Left wall of a tracked robot's sealed hull; 60 a year. Positions are x/z in mm, x forward, with the front axle at 265/100.

- Inside: bearings 40x52x7 at 265/100 (1 mm proud, with a 47x4 seal outside it) and 20x32x7 at 213.8/60; 8 mm dowels of an inner wall, which holds the shafts' other bearings, at 292/45 and 216/137.
- Edges with M4 threads: floor z31–39, rear deck z97–105 up to x138, front deck z150–160, step wall x130–138 between the decks, tail x−318, nose x330.
- Roller rail: M5 at x±13.2, ±66, ±118.8, ±171.6, z24.25; 600 N, 41 mm outboard of this wall. The rail lies on the wall up to z40.
- Rear axle: M5 at −268±15/100±26.5. Its jack: M4 at −215.5/100±11.
- Top rollers: M4 at x−152 and 195, z126, 137, 150.
- Battery: M4 at x−128, −90, −52, −14, z46; M5 at −116/161, −35/161; M20 socket at −82/63.
- Drive access within 44–172/41–98.
- Accessories: M4 beside the rear deck.
- IP65, light. Screws that pass through the wall into the hull are set in sealant.

Two bearing seats must line up with an inner wall, so I mill this from 10 mm 6061-T6 plate and cut seats and dowel holes from the inside. A casting would need the same cuts and a pattern.

The rail's screws lie below the floor's lower edge. Eight lugs, 15 mm wide, therefore reach down to z 19, and on flat ground each carries 600/8 = 75 N. On a stair's edge one lug may take nearly all 600 N. The rail then tilts about its top edge, 15.75 mm above the screws, and pulls that screw with 600 x 41/15.75 = 1562 N. At the lug's root, 5.75 mm higher and 15 x 10 mm, this makes 1562 x 5.75/250 = 36 N/mm², far below the 240 at which 6061-T6 yields. Aft of the front deck the plate rises to z 168, 63 mm above the rear deck. It makes a wall for cargo there, with three 4.5 mm holes for accessories.

Pockets from outside leave a 2 mm skin, with full thickness round screws and bearings. Screws into the hull's edges are countersunk, since rail and battery lie on this face. In the floor's row, the countersinks at x −285, −225, −92, 235 and 300 have no lug below them and would break through an edge flush with the floor, at z 31, by 0.5 mm. The plate's lower edge therefore lies at z 30, which leaves 0.5 mm of metal below them. The battery's M4 threads are steel inserts in blind holes, so no water gets in when the pack is off. A window of 102 x 35 mm gives access to the drives, with M3 threads round it for a cover.

The part in CadQuery (millimetres):

```python
"""Left side plate, drawn lying flat: x is forward, y is up, the inside is at z = 0 and the outside at z = -10."""

import math
import cadquery as cq

AXLE_X, AXLE_Z, WHEELBASE = 265, 100, 533  # the wheelbase at which the main belt is taut
REAR_X = AXLE_X - WHEELBASE
WHEEL_R = 88.25
ROLLER_D = 25
ROLLER_PITCH = 26.4
ROLLER_Z = AXLE_Z - WHEEL_R + ROLLER_D / 2
IDLER_X = (-152, 195)
IDLER_SCREW_Z = (150, 137, 126)
STUB_SCREWS = [(x, z) for x in (-15, 15) for z in (-26.5, 26.5)]
JACK_X = 52.5
JACK_SCREWS = [(0, -11), (0, 11)]
SIDE_T = 10
TAIL_X = (-318, -300)
NOSE_X = (316, 330)
SIDE_LOW = 30  # 1 below the floor, so that the countersinks of its screws stay inside the edge
FRONT_DECK_Z = (150, 160)
SIDE_TOP = 168
HULL_CORNER = 12
RAIL_SCREWS = [(k * ROLLER_PITCH, ROLLER_Z) for k in (-6.5, -4.5, -2.5, -0.5, 0.5, 2.5, 4.5, 6.5)]
RAIL_LUG = (15, 19)  # each rail hangs on lugs of its side plate: width and lower edge
FLOOR_SCREWS = [(x, 35) for x in (-285, -225, -172, -92, -13, 66, 119, 172, 235, 300)]
REAR_DECK_SCREWS = [(x, 101) for x in (-190, -130, -60, 37, 120)]
FRONT_DECK_SCREWS = [(x, 155) for x in (146, 216, 307)]
TAIL_SCREWS, NOSE_SCREWS, STEP_SCREWS = [(-308, 50), (-308, 90)], [(323, 55), (323, 135)], [(134, 116), (134, 139)]
SIDE_SCREWS = FLOOR_SCREWS + REAR_DECK_SCREWS + FRONT_DECK_SCREWS + TAIL_SCREWS + NOSE_SCREWS + STEP_SCREWS
SIDE_POCKETS = [(x0, x1, z0, z1) for x0, x1 in ((8, 40), (46, 78), (84, 124)) for z0, z1 in ((107, 132), (137, 162))] + [
    (144, 185, 103, 148), (-140, 2, 107, 155), (-140, -98, 52, 95), (-66, -4, 52, 95), (-95, -69, 79, 95), (0, 38, 44, 95), (-206, -144, 43, 95), (-236, -210, 43, 80), (-236, -210, 120, 163),
    (-206, -161, 107, 163), (176, 194, 43, 98), (199, 233, 80, 102), (204, 233, 106, 129), (226, 312, 132, 148), (234, 284, 43, 69), (297, 317, 55, 128),
    (-298, -240, 43, 62), (-284, -240, 138, 162), (-298, -237, 82, 94), (-302, -237, 107, 119)]
SIDE_WINDOW, PAYLOAD_HOLES = (-198, -170, 144, 157), [(x, 163) for x in (2, 43, 81)]
BAY_WINDOW = (57, 159, 52, 87)
BAY_SCREWS = [(x, z) for x in (51, 89, 127, 165) for z in (46.5, 92.5)] + [(165, 69.5)]
BATTERY_LUGS, BATTERY_FEET, BATTERY_PLUG = [(-116, 161), (-35, 161)], [(x, 46) for x in range(-128, -13, 38)], (-82, 63)
INSERTS = {4: (6, 6), 5: (8, 7.5)}
INSERT_SUNK = 0.2
DRIVE_M = 2
PINION_TEETH = 17
TRACK_TEETH = 48
TRACK_MOTOR_ANGLE = 218
SIDE_DOWELS = [(292, 45), (216, 137)]
SIDE_DOWEL_D = 8
SCREW = {2.5: (0.45, 2.9, 4.5, 2.5, 2), 3: (0.5, 3.4, 5.5, 3, 2.5), 4: (0.7, 4.5, 7, 4, 3), 5: (0.8, 5.5, 8.5, 5, 4), 6: (1, 6.6, 10, 6, 5), 8: (1.25, 9, 13, 8, 6)}
LEAD_IN = 0.5
TIGHT = 0.02

TRACK_MOTOR_R = DRIVE_M * (TRACK_TEETH + PINION_TEETH) / 2
TRACK_MOTOR_AT = (AXLE_X + TRACK_MOTOR_R * math.cos(math.radians(TRACK_MOTOR_ANGLE)),
                  AXLE_Z + TRACK_MOTOR_R * math.sin(math.radians(TRACK_MOTOR_ANGLE)))


def shifted(points, centre):
    return [(x + centre[0], z + centre[1]) for x, z in points]


def pocket(x0, x1, y0, y1, r, top=0):
    """A block with rounded corners, from the level top to the outside."""
    return (
        cq.Workplane("XY", origin=((x0 + x1) / 2, (y0 + y1) / 2, -SIDE_T))
        .rect(x1 - x0, y1 - y0)
        .extrude(SIDE_T + top)
        .edges("|Z")
        .fillet(r)
    )


def bore(d, points, depth=SIDE_T):
    return cq.Workplane("XY").pushPoints(points).circle(d / 2).extrude(-depth)


def sink(steps, points, outside=False):
    """Holes of steps (diameter, depth), from the inside or the outside."""
    level, way = (-SIDE_T, 1) if outside else (0, -1)
    profile = [(0, level), *((d / 2, level + way * depth) for d, depth in steps), (0, level + way * steps[-1][1])]
    cutter = cq.Workplane("XZ").polyline(profile).close().revolve(360, (0, 0, 0), (0, 1, 0)).val()
    return cq.Workplane("XY").pushPoints(points).eachpoint(lambda loc: cutter.moved(loc))


def seat(d, depth, points):
    return sink([(d + 2 * LEAD_IN, 0), (d, LEAD_IN), (d, depth)], points)


def tapped(m, depth, points):
    pitch = SCREW[m][0]
    return sink([(m, 0), (m, depth), (m - pitch, depth), (m - pitch, depth + 2 * pitch)], points, outside=True)


def countersunk(m, depth, points):
    return sink([(2.24 * m, 0), (SCREW[m][1], (2.24 * m - SCREW[m][1]) / 2), (SCREW[m][1], depth)], points, outside=True)


def make_left_side_plate():
    (width, edge), (across, length) = RAIL_LUG, INSERTS[4]
    lugs = [(x + way * width / 2, z, r) for x, _ in RAIL_SCREWS for way, z, r in ((-1, SIDE_LOW, 5.5), (-1, edge, 4), (1, edge, 4), (1, SIDE_LOW, 5.5))]
    corners = [(TAIL_X[0], SIDE_LOW, HULL_CORNER), *lugs, (NOSE_X[1], SIDE_LOW, HULL_CORNER), (NOSE_X[1], FRONT_DECK_Z[1], HULL_CORNER),
               (150, FRONT_DECK_Z[1], 9), (138, SIDE_TOP, 6), (TAIL_X[0], SIDE_TOP, 50)]
    plate = cq.Workplane("XY").polyline([(x, y) for x, y, _ in corners]).close().extrude(-SIDE_T)
    for x, y, r in corners:
        plate = plate.edges(cq.NearestToPointSelector((x, y, -SIDE_T / 2))).fillet(r)

    for sides in SIDE_POCKETS:
        plate = plate.cut(pocket(*sides, 5.5, top=-2))
    core, deep = across - SCREW[across][0], INSERT_SUNK + length + 0.1
    return (
        plate.cut(pocket(*BAY_WINDOW, 8))
        .cut(pocket(*SIDE_WINDOW, 5.5))
        .cut(bore(47, [(AXLE_X, AXLE_Z)]))
        .cut(seat(52 - TIGHT, 6, [(AXLE_X, AXLE_Z)]))
        .cut(seat(32 - TIGHT, 7, [TRACK_MOTOR_AT]))
        .cut(bore(27, [TRACK_MOTOR_AT], 7.6))
        .cut(seat(SIDE_DOWEL_D + TIGHT, 6.5, SIDE_DOWELS))
        .cut(countersunk(4, SIDE_T, SIDE_SCREWS))
        .cut(bore(SCREW[4][1], PAYLOAD_HOLES))
        .cut(bore(5, shifted(STUB_SCREWS, (REAR_X, AXLE_Z)) + RAIL_SCREWS))
        .cut(bore(4, [(x, z) for x in IDLER_X for z in IDLER_SCREW_Z] + shifted(JACK_SCREWS, (REAR_X + JACK_X, AXLE_Z))))
        .cut(bore(INSERTS[5][0], BATTERY_LUGS))
        .cut(sink([(across, 0), (across, deep), (core, deep), (core, deep + 1.6)], BATTERY_FEET, outside=True))
        .cut(tapped(3, 7, BAY_SCREWS))
        .cut(bore(20, [BATTERY_PLUG]))
    )


result = make_left_side_plate()
```
